- Arch over a food plunger: it carries the drive and the upper ends of the guide rods.
- Datum: the lead screw's axis at the top of the lid it stands on; x right, y rearward, z up.
- Lid: 2.9 mm screws at (±47, -8) and (±47, 24).
- Rods: 6 mm steel, at (±26, 0), top ends at z = 124.5, held firmly.
- Crosshead: needs 71 mm in x and y from -12.5 to 21. Its bushes stop at z = 119.5 and travel 118 mm down.
- Gearmotor on top: 10 mm pilot, M3 holes at (±9, -9) and (±9, 24). Motor, screw and nut come as one unit, which can't be threaded in from above.
- Position switch on top: screw at (29, 29), 2.9 mm peg at (29, 15).
- Thrust: 90 N, lifting the motor.
- A dome leaves 115 mm radius at z = 128, about an axis 80 mm behind the screw.
- Two pairs of leads climb the back: 1.2 mm ones to the motor, 1 mm ones to the switch. 10,000 a year.

The thrust tries to lift the motor off, so the part works as a frame in tension: two side walls, a roof and flanged feet. The front foot screws take about 34 N each.

The roof is 3.5 mm thick. If the side walls alone carried it, the motor's screws would bend it with 45 N x 28.5 mm = 1.3 N m. At the middle, behind the pilot hole, 27.5 mm of depth remains, which gives about 23 MPa. ABS yields near 40, and the rear wall helps.

The front opening is 51 to 64 mm wide, and a 10.2 mm slot runs through the roof to the screw's axis. The motor slides in from the front with screw and nut fitted.

Rods are pressed 5 mm deep into 10 mm bosses, with 0.05 mm of interference, and end against the roof. The bosses' lower faces also stop the crosshead at the top.

Two thin ribs behind form the leads' channel. Both openings lean 3°, so the core can shut against the cavity without slides.

CAD program (CadQuery, mm):

```python
"""Tower. Arch over the plunger: it holds the rods and carries the gearmotor. The brief's datum lies at (0, -80, 202.5) here; the axes run the same way."""

from math import radians, tan
import cadquery as cq

WALL = 2.5
DRAFT, FINE, SHUT_OFF = 1, 0.6, 3  # degrees, on short and on tall faces, and on the edges of windows where steel shuts on steel
BOSS, PILOT, CLEAR = 6.2, 2.4, 3.3  # for 2.9 mm thread-forming screws
TIGHT = 0.05  # interference on shafts and rods
COVER = 200
COVER_TOP = COVER + WALL
TOWER = 327
TOWER_TOP = TOWER + 3.5


def pair(x, y):
    return [(-x, y), (x, y)]


PITCH_R = 80
OUTLET = (0, -PITCH_R)
MOTOR_HOLES = [(x, y) for x in (-9, 24) for y in (-9, 9)]  # four M3 on 33 x 18
MOTOR_PILOT = 10
ROD_X = 26
ROD_D = 6
RODS = pair(ROD_X, OUTLET[1])
RAM_Z = 308
RAM_H = 14
RAM_MAGNET = (22, 14)
TOWER_SCREWS = pair(47, OUTLET[1] - 8) + pair(47, OUTLET[1] + 24)
LEAD_X = 23
PLUNGER_MOTOR = (
    cq.Location((*OUTLET, TOWER_TOP))
    * cq.Location((0, 0, 0), (0, 0, 1), 90)
    * cq.Location((0, 0, 0), (1, 0, 0), 180)
)
PLUNGER_REED = cq.Location(
    (RAM_MAGNET[0], OUTLET[1] + RAM_MAGNET[1] + 8, TOWER_TOP), (0, 0, 1), -90
)
REED_SCREW = (-7, 7)
REED_PEG = (7, 7)


def spots(place, *points):
    """Where points of a placed part lie in plan."""
    return [(place * cq.Location((x, y, 0))).toTuple()[0][:2] for x, y in points]


def cone(places, d0, z0, d1, z1):
    solid = cq.Solid.makeCone(
        d0 / 2, d1 / 2, abs(z1 - z0), cq.Vector(0, 0, z0), cq.Vector(0, 0, z1 - z0)
    )
    return cq.Workplane("XY").pushPoints(places).eachpoint(lambda loc: solid.moved(loc))


def boss(places, d, root, tip):
    """Round bosses of diameter d at the tip."""
    return cone(places, d + 2 * abs(tip - root) * tan(radians(FINE)), root, d, tip)


def hole(places, d, z0, z1):
    return cq.Workplane("XY", origin=(0, 0, z0)).pushPoints(places).circle(d / 2).extrude(z1 - z0)


def lead_in(places, d, mouth, way, size=0.4):
    return cone(places, d + 2 * size, mouth, d - 0.4, mouth + way * (size + 0.2))


def slab(x0, x1, y0, y1, root, tip, r=0, draft=DRAFT):
    """A block or pocket, drawn from the level root up to the level tip and narrowing by the draft."""
    outline = cq.Sketch().rect(x1 - x0, y1 - y0)
    if r:
        outline = outline.vertices().fillet(r).reset()
    return (
        cq.Workplane("XY", origin=((x0 + x1) / 2, (y0 + y1) / 2, root))
        .placeSketch(outline)
        .extrude(tip - root, taper=draft)
    )


y, stop, foot = OUTLET[1], RAM_Z + RAM_H, COVER_TOP + WALL

tower = slab(-40, 40, y - 18, y + 34, COVER_TOP, TOWER_TOP, 8, FINE)
tower = tower.union(slab(-52, 52, y - 14, y + 30, COVER_TOP, foot, 5))

# channel for the leads
rib_h = TOWER - 14 - COVER_TOP
lead_ribs = (
    cq.Workplane("XY", origin=(LEAD_X, y + 34.75, COVER_TOP))
    .pushPoints(pair(4.4, 0))
    .rect(0.9 + 2 * rib_h * tan(radians(FINE)), 7.5)
    .extrude(rib_h, taper=FINE)
)
tower = tower.union(lead_ribs)

# The tower's inside, with its front and rear openings
tower = (
    tower.cut(slab(-37.5, 37.5, y - 15.5, y + 31.5, COVER_TOP, TOWER, 5.5, FINE))
    .cut(slab(-32, 32, y - 25, y, COVER_TOP, TOWER, draft=SHUT_OFF))
    .cut(slab(-16, 16, y + 20, y + 40, COVER_TOP, TOWER - 14, draft=SHUT_OFF))
)
tower = tower.cut(hole(TOWER_SCREWS, CLEAR, COVER_TOP, foot))

# Motor seat, open to the front
tower = (
    tower.cut(hole(spots(PLUNGER_MOTOR, (0, 0)), MOTOR_PILOT + 0.2, TOWER, TOWER_TOP))
    .cut(hole(spots(PLUNGER_MOTOR, *MOTOR_HOLES), 3.4, TOWER, TOWER_TOP))
    .cut(slab(-MOTOR_PILOT / 2 - 0.1, MOTOR_PILOT / 2 + 0.1, y - 25, y, TOWER, TOWER_TOP, draft=0))
)

# Rod sockets
tower = (
    tower.union(boss(RODS, ROD_D + 4, TOWER, stop))
    .cut(hole(RODS, ROD_D - TIGHT, stop, TOWER))
    .cut(lead_in(RODS, ROD_D - TIGHT, stop, 1))
)

# Screw boss and peg for the reed switch
reed_screw = spots(PLUNGER_REED, REED_SCREW)
reed_end = TOWER - 6
pilot_end_d = PILOT - 2 * (TOWER_TOP - reed_end) * tan(radians(FINE))
tower = (
    tower.union(boss(reed_screw, BOSS, TOWER, reed_end))
    .cut(cone(reed_screw, PILOT, TOWER_TOP, pilot_end_d, reed_end))
    .cut(lead_in(reed_screw, PILOT, TOWER_TOP, -1))
    .union(boss(spots(PLUNGER_REED, REED_PEG), 2.9, TOWER_TOP, TOWER_TOP + 2.5))
)

result = tower
```
